Under a 165 kg indoor robot, two steel base plates leave an open bay through which the wheel drives are fitted and removed. Close that bay and tie the plates together, removably from below.

Datum: floor under the axle's middle, X forward, Y left. The base plates' undersides are at height 38; their facing edges are at x = ±106, with M6 threads at (±117, ±150). Clearance wells for the casters begin at x = ±140. The tyres' inner faces are at y = ±225. Skids reach down to height 25, and nothing of yours may hang lower.

Each drive has a flange of 120 mm diameter between y = 165 and 181 on either side. Its axis is 100 high and moves up and down by 6 mm, so the flange can reach down to height 34. Braking puts up to 500 N fore and aft into the frame. Mechanics reach under here by hand. 60 a year.

At its lowest the flange reaches 4 mm below the base plates, so a closed sheet against them would be struck. I give the plate two windows, 60 by 24 mm. The flange's chord at height 38 is about 43 mm, and it is 16 mm thick, which leaves 4 mm at each face.

The plate is 254 by 430 mm. It overlaps each base plate by 21 mm, stops short of the caster wells, and passes 10 mm inside the tyres. Four 7 mm holes take M6 screws. The 500 N passes through the two at one end and then the two at the other, so it is only 250 N on each.

It is laser-cut from 6 mm S235 and powder-coated. Its underside is at height 32, so low screw heads still clear the skids' level. It weighs about 5 kg, and at this height that helps the robot stand. Laser-cut edges are sharp, so the rim and both windows are chamfered 0.5 mm on both sides for the mechanics' hands.

CAD program (FreeCAD, mm):

```python
"""Belly plate. Ties the base plates together under the drives; the hubs' flanges dip into its windows. z = 0 is its underside, 32 above the floor."""

import FreeCAD as App
import Part
from FreeCAD import Vector

BASE_T = 6
EDGE_BREAK = 0.5  # on the cut edges that a hand meets under the robot
BELLY = (254, 430)
BELLY_PITCH = (234, 300)
BELLY_WINDOW = (60, 24)
HOUSING_AT = 165
FLANGE_T = 16


def grid(long, wide, centre=(0, 0)):
    return [(centre[0] + u * long / 2, centre[1] + v * wide / 2) for u in (1, -1) for v in (1, -1)]


def both(spots):
    """The spots and their mirror images on the right side."""
    return [(x, side * y) for side in (1, -1) for x, y in spots]


def holes(d, spots):
    return [Part.makeCylinder(d / 2, BASE_T + 2, Vector(x, y, -1)) for x, y in spots]


def rounded_plate(long, wide, radius, centre=(0, 0)):
    box = Part.makeBox(long, wide, BASE_T, Vector(centre[0] - long / 2, centre[1] - wide / 2, 0))
    corners = [e for e in box.Edges if abs(e.CenterOfMass.z - BASE_T / 2) < 0.01]
    return box.makeFillet(radius, corners)


plate = rounded_plate(*BELLY, 15)
windows = [rounded_plate(*BELLY_WINDOW, 4, spot) for spot in both([(0, HOUSING_AT + FLANGE_T / 2)])]
plate = plate.cut(windows)

# The rims of the plate and its windows are broken; the screw holes stay sharp
rims = [e for e in plate.Edges if abs(e.CenterOfMass.z - BASE_T / 2) > 1]
plate = plate.makeChamfer(EDGE_BREAK, rims)

result = plate.cut(holes(7, grid(*BELLY_PITCH)))
Part.show(result)
```
